- Links the ball nut to the carriage in a robot's lift.
- Datum: screw axis; z upward from the top of the nut's flange.
- Nut: the body is 34 mm across and reaches up to z 41. Its flange lies below z 0, with four 5.5 mm holes on a 45 mm circle, 30° either side of the x axis.
- Carriage plate: upright face 21 mm in front of the axis, with 6 mm holes for M5 screws at x ±22, z 21 and 33. Their play lets the screw be lined up with the rails.
- The nut's axis must run parallel to that face.
- Room: x ±31 between the guide blocks; the frame stands 25 mm behind the axis.
- Load: 1.425 N m x 2π / 0.005 m x 0.9 = 1,610 N peak thrust along the screw, either way. The carriage weighs 186 N.
- 200 needed a year, for clean room use.

Thrust acts 21 mm behind the carriage plate, so the bracket has to carry 1,610 N x 0.021 m = 33.8 N m as well. A solid block does this without thin arms: 56 x 43 x 40 mm, milled from 6061 plate. It clears the guide blocks and the frame by 3 mm.

The block sits on top of the nut's flange. The carriage's weight therefore presses the joint together and does not hang on the flange screws.

The nut's body passes through a 34.4 mm bore with 0.2 mm of play all round, so the flange face alone sets its direction. That face and the one against the carriage are milled in one set-up, which keeps them square.

Four M5 threads take the flange from below, and four the carriage plate. If the block tips about its top edge, the lower pair there, 19 mm below it, pulls at most 33.8 / 0.019 / 2 = 890 N a screw.

The model, in OpenSCAD:

```openscad
// Nut bracket.

$fn = 96;

M = 5;
PITCH = 0.8;
AXIS_Y = -45;
PAD_Y = 58;
GUIDE_H = 28;
SCREW_Y = 51;
NUT_D = 34;
NUT_CIRCLE = 45;
NUT_ANGLES = [30, 150, 210, 330];
SADDLE_BACK = PAD_Y - GUIDE_H - AXIS_Y;
NUT_SEAT_Z = 101;
NUT_BRACKET_W = 56;
NUT_BRACKET_H = 40;
NUT_BRACKET_HOLES = [for (s = [-1, 1], z = [122, 134]) [s * 22, z]];

front = AXIS_Y + SADDLE_BACK - SCREW_Y;
eps = 0.01;

module drill(d, depth) {
    translate([0, 0, -eps])
        cylinder(d = d, h = depth + eps);
}

// A blind thread; the core drill goes three pitches further.
module tap(depth) {
    drill(M, depth);
    drill(M - PITCH, depth + 3 * PITCH);
}

module nut_bracket() {
    difference() {
        translate([-NUT_BRACKET_W / 2, front, 0])
            cube([NUT_BRACKET_W, 1 - 2 * front, NUT_BRACKET_H]);

        translate([0, 0, -eps])
            cylinder(d = NUT_D + 0.4, h = NUT_BRACKET_H + 2 * eps, $fn = 192);

        for (a = NUT_ANGLES)
            rotate([0, 0, a])
                translate([NUT_CIRCLE / 2, 0, 0])
                    tap(10);

        for (p = NUT_BRACKET_HOLES)
            translate([p[0], front, p[1] - NUT_SEAT_Z])
                rotate([-90, 0, 0])
                    tap(9.5);
    }
}

nut_bracket();
```
